- Holds a steering gearmotor, or the housing of a jackshaft, below a competition robot's upper frame. Three a year.
- Datum: the vertical shaft axis, with x along the line between two frame stubs.
- Above: two 20 × 20 mm aluminium tube stubs come down on the top face, centred at x = −76.5 and +94.5 mm (+94 in one place).
- Below: the motor or housing has a 44 mm face, a 24 mm pilot up to 5 mm high, and two M4 threads at x = ±17.5.
- Two 16 mm posts with M6 bolts stand on the top face at x = ±33. They carry the shaft's upper bearing.
- A stalled motor pulls 930 N on a chain, horizontally along x at worst, 20.4 mm above the top face.
- Indoor use, with shocks.

The part bridges two stubs and takes a chain's tilting pull. A flat plate does that, laser cut from 6061, which welds to the aluminium stubs.

It is 5 mm thick, so the 5 mm pilot sits within it. The pull's moment about the plate's middle is 930 N × 22.9 mm = 21.3 N m. On the 171 mm span up to 94.5/171 of that, 11.8 N m, bends the plate at the shaft. There the 24.2 mm pilot hole leaves 21.8 mm of the 46 mm width: 11.8 N m / 91 mm³ = 130 MPa, about half of 6061-T6's yield and well away from the welds.

The width covers the 44 mm motor face with 1 mm to spare on each side. The length, 190.5 mm, ends within 0.5 mm of the stubs' outer faces. The M4 clearance holes leave 3.1 mm to the pilot hole and are drilled after cutting; the post holes are 6.6 mm. Corners have a 5 mm radius.

The part in CadQuery (millimetres):

```python
"""Hanger plate."""

import cadquery as cq

CLEAR = {3: 3.4, 4: 4.5, 5: 5.5, 6: 6.6}  # clearance holes, ISO 273
BASE_LENGTH = 700
SKIN_T = 1
TOWER_Y = 285
FRAME_X = BASE_LENGTH / 2 - SKIN_T
WHEELBASE, TRACK = 490, 743
HANGER_T = 5
HANGER_W = 46
HANGER_SCREW_R = 17.5
HANGER_HOLE = 24.2
STEADY_POST_R = 33
STEADY_POSTS = [(STEADY_POST_R, 0), (-STEADY_POST_R, 0)]
HANGER_ENDS = (TOWER_Y - TRACK / 2, FRAME_X - WHEELBASE / 2)

result = (
    cq.Workplane("XY")
    .center((HANGER_ENDS[0] + HANGER_ENDS[1]) / 2, 0)
    .rect(HANGER_ENDS[1] - HANGER_ENDS[0], HANGER_W)
    .extrude(HANGER_T)
    .edges("|Z")
    .fillet(HANGER_T)
    .faces(">Z")
    .workplane(origin=(0, 0, 0))
    .hole(HANGER_HOLE)
    .pushPoints([(HANGER_SCREW_R, 0), (-HANGER_SCREW_R, 0)])
    .hole(CLEAR[4])
    .pushPoints(STEADY_POSTS)
    .hole(CLEAR[6])
)
```
